Inside a robot's forearm, this hollow shaft carries 13 N m at peak and about 470 rpm from a wheel at the elbow to a gear at the wrist, while a separate 12 mm shaft turns within it. From the rear face of its rear bearing, two bearings (25 × 37 × 7 mm) start at 0 and 483 mm, the wheel's hub spans −34 to −3 mm and the gear's 493 to 511 mm, both with 25 mm bores and 4 mm keyways, and oil seals with 25 mm lips run at 8 to 15 and 475 to 482 mm. The inner shaft needs a needle bearing (12 × 16 × 10 mm) and a small oil seal (12 × 16 × 3 mm) at each end, and its thrust washers stand at −37 and 514 mm; 1,500 shafts are required yearly.

A long hollow shaft with finish only at its ends is best made from precision tube. This one is C45, 28 mm outside and 15 mm inside, left as drawn in the middle. Both ends are turned to 25 mm for bearings, seals and gears.

Over about 530 mm, 13 N m twists it by 13,000 × 530 / (80,000 × 55,400) = 0.0016 rad, or 0.09°.

The end bores are ground to 15.98 mm. Drawn-cup needle bearings get both their grip and their running size from that bore. Behind each bearing is room for the inner seal.

Keyways 16 mm long keep the keys below 60 MPa, and leave 2 mm of wall over the bearing bore. A circlip groove outside each gear holds it. The tube is induction hardened only at its two seal tracks, and the tracks are ground. Its ends stop 0.2 mm short of the thrust washers.

The part in FreeCAD (millimetres):

```python
"""Outer shaft, along z toward the wrist; the rear face of its rear bearing lies at z = 144."""

import FreeCAD as App
import Part
from FreeCAD import Vector

FOREARM_LENGTH = 795  # axis 3 to axis 5
LEAD_IN = 0.5  # chamfer of seats and turned edges
END_FLOAT = 0.4  # of a shaft with spur gears, between its two bearing seats
KEY_WIDE, KEY_LONG, KEY_SUNK = 4, 16, 2.5  # DIN 6885 A, and its depth in the shaft
CIRCLIP_GROOVE, CIRCLIP_THICK = 23.9, 1.2  # DIN 471
B_6805 = (25, 37, 7)
HK_1210 = (12, 16, 10)
HK_1210_SEAT = 15.98
SHAFT_SEAL = (25, 35, 7)
INNER_SEAL = (12, 16, 3)
WRIST_JOINT = 640
WRIST_RECESS = 6
WHEEL_4_X = 144
WHEEL_5_X = 110
GEAR_5_X = -152
GEAR_6_X = -136
WRIST_GEAR_W = 12


def revolved(profile):
    """A solid about z from corners (radius, z)."""
    points = [Vector(r, 0, z) for r, z in profile]
    face = Part.Face(Part.makePolygon(points + points[:1]))
    return face.revolve(Vector(0, 0, 0), Vector(0, 0, 1), 360)


def lands(steps):
    """The steps as (diameter, from z, to z)."""
    ends = [steps[0], *(z for _, z in steps[1:])]
    return [(d, a, b) for (d, b), a in zip(steps[1:], ends)]


def contour(steps, metal):
    """Corners (radius, z) along the steps, with a chamfer on each open edge but those of circlip grooves. metal: -1 for an outside, 1 for a bore."""
    row, corners = lands(steps), []
    for k, (d, a, b) in enumerate(row):
        for z, inward, near in ((a, 1, row[k - 1] if k else None), (b, -1, row[k + 1] if k + 1 < len(row) else None)):
            broken = b - a > 1.2 and (near is None or (near[0] - d) * metal / 2 > 1.5 * LEAD_IN)
            corners += [(d / 2 + metal * LEAD_IN, z), (d / 2, z + inward * LEAD_IN)][::inward] if broken else [(d / 2, z)]
    return corners


def turned(outside, inside):
    return revolved(contour(outside, -1) + contour(inside, 1)[::-1])


def groove(start):
    """The step of a circlip groove that begins at start."""
    return CIRCLIP_GROOVE, start + groove_width()


def groove_width():
    return CIRCLIP_THICK + 0.1


def key_seat(shaft, z, over=1):
    """The room of a keyway on the +X side, centred at z."""
    long = KEY_LONG + 0.2
    corner = Vector(shaft / 2 - KEY_SUNK, -KEY_WIDE / 2, z - long / 2)
    room = Part.makeBox(KEY_SUNK + over, KEY_WIDE, long, corner)
    upright = [e for e in room.Edges if e.BoundBox.XLength > (KEY_SUNK + over) / 2]
    return room.makeFillet(KEY_WIDE / 2 - 0.05, upright)


FRONT_SEAT_X = WRIST_JOINT - WRIST_RECESS
FRONT_SEAL_X, REAR_SEAL_X = FRONT_SEAT_X - B_6805[2] - END_FLOAT - SHAFT_SEAL[2] - 1, WHEEL_4_X + B_6805[2] + SHAFT_SEAL[2] + 1  # they keep the forearm dry
SHAFT_BACK, SHAFT_FRONT = WHEEL_5_X - 3, FOREARM_LENGTH + GEAR_6_X - 1  # the ends of the outer shaft
GEAR_5_END = FOREARM_LENGTH + GEAR_5_X + WRIST_GEAR_W
END_PLAY, INNER_SEAL_DEEP = END_FLOAT / 2, HK_1210[2] + INNER_SEAL[2] + 2
OUTER_KEYS = (WHEEL_5_X + KEY_LONG / 2 + 3, GEAR_5_END - KEY_LONG / 2 - 1.5)

outside = (SHAFT_BACK + END_PLAY, (25, WHEEL_5_X - groove_width()), groove(WHEEL_5_X - groove_width()),
           (25, REAR_SEAL_X + 4), (28, FRONT_SEAL_X - 4),
           (25, GEAR_5_END), groove(GEAR_5_END), (25, SHAFT_FRONT - END_PLAY))
inside = (SHAFT_BACK + END_PLAY, (HK_1210_SEAT, SHAFT_BACK + INNER_SEAL_DEEP),
          (15, SHAFT_FRONT - INNER_SEAL_DEEP), (HK_1210_SEAT, SHAFT_FRONT - END_PLAY))

piece = turned(outside, inside)
for z in OUTER_KEYS:
    piece = piece.cut(key_seat(25, z))

result = piece
Part.show(result)
```
